A servo's lead leaves through the end wall of its case, and this part has to keep mud out and stop a tug on the lead from reaching the solder joints.

The lead is three 1.5 mm wires side by side, its centre 5 mm above the servo's underside. The wall is about 1.45 mm thick, but only 0.86 mm below height 3.8, where it is rebated inside for the bottom cover. It has a notch 6.2 mm wide that runs from its lower edge, at height 2.65, up to 6.6. The bottom cover closes the notch from below with a ledge at height 2.65, 8.2 mm wide, just inside the wall. The part goes in before that cover. Outside, the lead may be bent sharply in any direction. We need 10,000 a year.

Sealing and bending both ask for something soft, so this is moulded in TPE, with a slide that forms the passage of the wires.

The neck fills the notch and is 0.2 mm oversize all round: 6.6 mm wide and 4.35 mm high. Closing the bottom cover squeezes it and seals the notch.

Behind the wall is a collar, 8 x 5.2 x 1 mm. It overlaps the notch by 0.9 mm on each side, to keep it from being drawn out. For the collar to take a tug, the wires mustn't slip, so each passage is 1.3 mm for a 1.5 mm wire, with narrow webs joining the three.

Outside, a nose 4.7 mm long tapers from 7.4 x 4.6 to 5.8 x 2.9 mm. It gets more flexible towards its tip, which spreads the bend of the lead instead of kinking it at the wall.

The part in build123d (millimetres):

```python
"""Grommet. Along x, with the nose's root at the origin and the lead on the axis."""

from build123d import *

SEAM_GAP = 0.65  # a foam ring fills each seam
Z_LOW_SEAM = 2
Z_CASE_FOOT = Z_LOW_SEAM + SEAM_GAP
WIRE_D = 1.5
Z_LEAD = 5
NOSE_L, NOSE_ROOT, NOSE_TIP, GROMMET_R = 4.7, (7.4, 4.6), (5.8, 2.9), 0.6
NOTCH_W, Z_NOTCH, NECK_L, COLLAR_W, COLLAR_H, COLLAR_T, RIBBON_WEB = 6.2, 6.6, 1.6, 8, 5.2, 1, 0.7
NECK_SQUEEZE = 0.2  # all round; it seals the notch
WIRE_GRIP = 0.2  # the passage is so much under each wire, so that the collar takes a pull on the lead


def ribbon():
    """Passage that grips the lead: three wires and the webs between them."""
    with BuildSketch(Plane.YZ) as outline:
        Rectangle(2 * WIRE_D, RIBBON_WEB)
        with GridLocations(WIRE_D, 0, 3, 1):
            Circle((WIRE_D - WIRE_GRIP) / 2)
    return outline.sketch


foot, on_foot = Z_CASE_FOOT - NECK_SQUEEZE - Z_LEAD, (Align.CENTER, Align.MIN)
with BuildPart() as grommet:
    for x, size in ((-NOSE_L, NOSE_TIP), (0, NOSE_ROOT)):
        with BuildSketch(Plane.YZ.offset(x)):
            RectangleRounded(*size, GROMMET_R)
    loft()
    # Neck in the case's notch and collar behind the wall
    with BuildSketch(Plane.YZ), Locations((0, foot)):
        Rectangle(NOTCH_W + 2 * NECK_SQUEEZE, Z_NOTCH - Z_CASE_FOOT + 2 * NECK_SQUEEZE, align=on_foot)
    extrude(amount=NECK_L)
    with BuildSketch(Plane.YZ.offset(NECK_L)), Locations((0, foot)):
        RectangleRounded(COLLAR_W, COLLAR_H, GROMMET_R, align=on_foot)
    extrude(amount=COLLAR_T)
    extrude(ribbon(), NOSE_L, both=True, mode=Mode.SUBTRACT)

result = grommet.part
```
